- Fills the gap between a swivel hub and the output flange of its reducer.
- The hub runs in its own bearing and the flange in the reducer's. If the screws pull a wrong gap shut, the two bearings strain each other.
- The gap is 2 mm nominal, differs from machine to machine, and is measured at assembly. It must be filled within 0.01 mm.
- Datum: the common axis. Hub end 52 mm in diameter, with a 1 mm chamfer that leaves a face of 50 mm; flange 54 mm.
- A 20 mm nose on the hub passes through and centres in the flange.
- Eight M6 screws of class 12.9 on a 40 mm circle, the first at 22.5 degrees.
- Torque up to 270 Nm, both ways.
- Ten a year.

Holding 0.01 mm through hub, bracket, bearing and reducer would make every one of them dear. One cheap ring is fitted instead.

It is a 52 mm disc of DC01, as large as the hub's end, cut by laser from 3 mm sheet. The 2 mm drawn is the finished nominal: sheet of that thickness would leave nothing to grind, and could not fill a wider gap. Both faces are then ground to the measured gap. Mild steel holds on a magnetic chuck, which suits so thin a piece.

Torque passes by friction: 270 Nm at 20 mm radius is 13.5 kN, or 1.7 kN a screw. At a friction of 0.15 each M6 must pull 11 kN, within reach of class 12.9. The faces therefore stay flat and bare. The 20.5 mm bore clears the nose, since the flange does the centring, and the 6.6 mm holes only let the screws through.

The part in FreeCAD (millimetres):

```python
"""C spacer. Ground at assembly to the measured gap within 0.01, so that the hub's screws don't strain the bearing against the reducer's."""

import math
import FreeCAD as App
import Part
from FreeCAD import Vector

CLEAR = {3: 3.4, 4: 4.5, 5: 5.5, 6: 6.6, 8: 9, 10: 11, 12: 13.5, 16: 17.5}
OUTPUT_BOLTS = 40
C_HUB = (78, 8, 52, 33)
C_SPACER_T, C_SPACER_BORE = 2, 20.5


def polar(r, angle):
    return r * math.cos(math.radians(angle)), r * math.sin(math.radians(angle))


def bolt_circle(d, count, start=0):
    return [polar(d / 2, start + 360 * i / count) for i in range(count)]


spacer = Part.makeCylinder(C_HUB[2] / 2, C_SPACER_T)
holes = [Part.makeCylinder(C_SPACER_BORE / 2, C_SPACER_T)]
for x, y in bolt_circle(OUTPUT_BOLTS, 8, 22.5):
    holes.append(Part.makeCylinder(CLEAR[6] / 2, C_SPACER_T, Vector(x, y, 0)))
spacer = spacer.cut(holes)

result = spacer
Part.show(result)
```
